A radial magnetic bearing needs something on the shaft to pull on.

- Shaft seat: 17.98 mm, hardened steel. The sleeve is slid on and bonded, then may be ground in place.
- Magnet: eight poles, 6 mm wide and 12 mm long along the shaft, tips on a 24.6 mm circle. Steady field 0.5 T.
- Air gap between 0.25 and 0.35 mm.
- The shaft may move 0.15 mm in any direction before catch bearings stop it. The pull must not change with that movement along the axis.
- 48,000 rpm, so the surface passes 6,400 poles a second.
- Up to 120 °C, in vacuum.
- Two in each pump: 2,000 a year.

With 6,400 pole passages a second, a solid ring would brake the shaft and heat it by eddy currents. The sleeve is therefore a stack of thin NO20 rings, stamped and bonded.

The outside is 24.0 mm, which gives a gap of 0.3 mm and leaves 0.15 mm when the shaft has landed. It is ground after bonding on the shaft, so that it runs true with the shaft's own axis. The bore of 18.0 mm leaves 0.02 mm for adhesive.

That makes a wall of 3 mm. Even if all the flux of a 6 mm pole turned one way, the wall would carry 0.5 × 6 / 3 = 1.0 T, below saturation. The ring's own hoop stress at speed is only about 26 MPa, at the bore.

Length is 14 mm, 1 mm more than the pole at each end. The poles stay fully covered when the shaft moves 0.15 mm along its axis.

CAD program (build123d, mm):

```python
"""Armature sleeve."""

from collections import namedtuple
from build123d import *

SLEEVE_D = 24
Core = namedtuple("Core", "poles start width length build leads hole")
BEARING = Core(8, 0, 6, 12, 2.8, ("X1", "Y1", "COM", "X2", "Y2"), 0.6)
OVERHANG = 1
SHAFT_D = 18
UP = (Align.CENTER, Align.CENTER, Align.MIN)
c = BEARING
stock = 0
bore = SHAFT_D - 2 * stock
outside = SLEEVE_D + 2 * stock
height = c.length + 2 * OVERHANG
edge = 0

with BuildPart() as p:
    Cylinder(outside / 2, height, align=UP)
    Hole(bore / 2)
    if edge:
        chamfer(p.edges().filter_by(GeomType.CIRCLE), edge)

result = p.part
```
